- Front of a Type 2 vehicle connector (IEC 62196-2 female), 32 A, 400 V.
- Datum: rim centre, z toward the grip, flat up, seen from the grip.
- To fit the car inlet, this part has: well 51.8 across, flat at 18.9, 35.5 deep; guide ribs 63.6 across, flat at 24.7. Contact tubes 13.8 and 9.3 across start at z 8. Lock windows on top and both sides, 13 wide, z 18.3 to 28. When parked, the connector is held by the spring catch of the charger's holster, 10 wide, in the top window.
- Contacts for 6 mm pins: earth (0, 0), L1 (-16, 0), N (16, 0), L2 (-8, -13.9), L3 (8, -13.9). For 3 mm pins: (±8, 11.2).
- Sleeves load from behind: fingers 8 and 4.5 across, collars 11 and 7, 5 long, with O-rings. Collar fronts: z 38.5 live, 35.5 others.
- A retainer closes the back at z 45.5.
- The grip closes on a neck 48 across, flat at 19.5, behind z 38.5.
- Outdoors; may be run over. 50,000 a year.

The standard fixes the front, so my choices are walls, back and material. PA6-GF30 V0 is stiff, insulates and resists flame; moulding forms the seven tubes at once.

- **Shroud:** 3.4 to 4.2 mm thick. Eight ribs make up the guide diameter, which avoids a thick wall.
- **Well:** drafted from 52.4 mm at the mouth to 51.6 mm at the floor, around the nominal 51.8. This needs gauging.
- **Tubes:** about 2.4 mm of wall round each power sleeve. The front end narrows to 6.6 mm, which admits the pin and covers the sleeve.
- **Collar seats:** 3 mm further back for the live sleeves, so identical sleeves give earth its lead.
- **Collar wells:** 0.3 mm larger than the collars, with a flared entry for the O-rings.
- **Neck:** 7 mm long with a 1.8 mm wall. Three blind screw bosses inside it hold the retainer.

The model, in build123d:

```python
"""Connector body."""

from collections import namedtuple
from math import radians, tan
from build123d import *

WALL = 3
DRAFT = 0.6
SLOPE = tan(radians(DRAFT))
SMALL = 2.9
PILOT_RATIO = 0.85
SHROUD, WELL, WELL_DEPTH, TUBE_SET_BACK = (60, 23), (51.8, 18.9), 35.5, 8
GUIDE, GUIDE_RIBS = (63.6, 24.7), 8  # ribs on the shroud fill the inlet's groove
POWER_PINS = {"L1": (-16, 0), "L2": (-8, -13.9), "L3": (8, -13.9), "N": (16, 0), "PE": (0, 0)}  # seen from the grip, as on the face of a car's inlet
PILOT_PINS = {"CP": (8, 11.2), "PP": (-8, 11.2)}  # CP lies on the side of N
PINS, LIVE = POWER_PINS | PILOT_PINS, ["L1", "L2", "L3", "N"]
Contact = namedtuple("Contact", "tube pin fingers collar barrel cup length mouth")
POWER_CONTACT = Contact(13.8, 6, 8, 11, 5.5, 3.5, 25.5, 5.6)
PILOT_CONTACT = Contact(9.3, 3, 4.5, 7, 3, 1.2, 18.5, 2.7)  # shorter, so that it makes last and parts first
CONTACTS = {net: POWER_CONTACT if net in POWER_PINS else PILOT_CONTACT for net in PINS}
BODY_L = WELL_DEPTH + WALL
SEATS = {net: BODY_L if net in LIVE else WELL_DEPTH for net in PINS}  # the live sleeves stand back, so that earth makes first and parts last
SPIGOT = (48, 19.5)
SPIGOT_L = 7
RETAINER_SCREWS = [(0, 15.5), (17, -10), (-17, -10)]
LOCK_W, LOCK_FROM, LOCK_TO, LOCK_ANGLES = 13, 18.3, 28, (0, 90, 180)  # cars lock from above or from either side
UP = (Align.CENTER, Align.CENTER, Align.MIN)


def peg(spots, d, root, tip, mode=Mode.ADD):
    """Drafted pins or holes along z, d across at the tip."""
    radii = [d / 2 + abs(tip - root) * SLOPE, d / 2]
    with Locations(*[(x, y, min(root, tip)) for x, y in spots]):
        Cone(*(radii if root < tip else radii[::-1]), abs(tip - root), align=UP, mode=mode)


def bore(spots, d, z0, z1):
    with Locations(*[(x, y, min(z0, z1)) for x, y in spots]):
        Cylinder(d / 2, abs(z1 - z0), align=UP, mode=Mode.SUBTRACT)


def pilot(spots, screw, mouth, floor):
    bore(spots, round(PILOT_RATIO * screw, 1), mouth, floor)


def drafted(outline, root, tip, mode=Mode.ADD, draft=DRAFT):
    """The outline, laid at z = root and narrowing toward z = tip."""
    solid = Solid.extrude_taper(outline.face(), (0, 0, abs(tip - root)), draft)
    add((solid if tip > root else solid.mirror(Plane.XY)).moved(Pos(Z=root)), mode=mode)


def oblong(w, h, r, x=0, y=0):
    with BuildSketch() as s, Locations((x, y)):
        RectangleRounded(w, h, r)
    return s.sketch


def flatted(size, grow=0):
    """A Type 2 outline: round, with a flat on top."""
    with BuildSketch() as s:
        Circle(size[0] / 2 + grow)
        split(bisect_by=Plane.XZ.offset(-size[1] - grow))
    return s.sketch


def well():
    return Solid.extrude_taper(flatted(WELL, WELL_DEPTH * SLOPE * 0.75).face(), (0, 0, WELL_DEPTH), DRAFT)


def lock_window(angle):
    """For the car's lock bolt; the holster's catch drops into the upper one."""
    return Solid.make_box(100, LOCK_W, LOCK_TO - LOCK_FROM, Plane((0, -LOCK_W / 2, LOCK_FROM))).rotate(Axis.Z, angle)


back = BODY_L + SPIGOT_L
with BuildPart() as envelope:
    drafted(flatted(GUIDE), BODY_L, 4)
    drafted(flatted(GUIDE, (4 - BODY_L) * SLOPE), 4, 0, draft=30)
with BuildPart() as p:
    drafted(flatted(SHROUD), BODY_L, 0)
    extrude(flatted(GUIDE, 1).moved(Pos(Z=WELL_DEPTH)), WALL)
    for k in range(GUIDE_RIBS // 2):
        drafted(oblong(GUIDE[0] + 6, 3.2, 1).rotate(Axis.Z, 360 / GUIDE_RIBS * (k + 0.5)), BODY_L, 0)
    add(envelope.part, mode=Mode.INTERSECT)
    for room in (well(), *map(lock_window, LOCK_ANGLES)):
        add(room, mode=Mode.SUBTRACT)
    drafted(flatted(WELL, 1.3), 0, 2, Mode.SUBTRACT, 40)
    drafted(flatted(SPIGOT), BODY_L, back)
    drafted(flatted(SPIGOT, -1.8), back, BODY_L, Mode.SUBTRACT)
    peg(RETAINER_SCREWS, 6.4, BODY_L, back)
    pilot(RETAINER_SCREWS, SMALL, back, WELL_DEPTH + 1.5)
    for net, c in CONTACTS.items():
        spot = [PINS[net]]
        peg(spot, c.tube - 0.3, WELL_DEPTH, TUBE_SET_BACK)
        peg(spot, c.collar + 2.6, BODY_L, back)
        peg(spot, c.collar + 0.3, back, SEATS[net], Mode.SUBTRACT)
        peg(spot, c.fingers + 0.8, SEATS[net], TUBE_SET_BACK + 1.5, Mode.SUBTRACT)
        bore(spot, c.pin + 0.6, 0, BODY_L)
        with Locations((*PINS[net], back - 1.5)):  # lead-in for the O-ring
            Cone(c.collar / 2, c.collar / 2 + 0.55, 1.5, align=UP, mode=Mode.SUBTRACT)

result = p.part
```
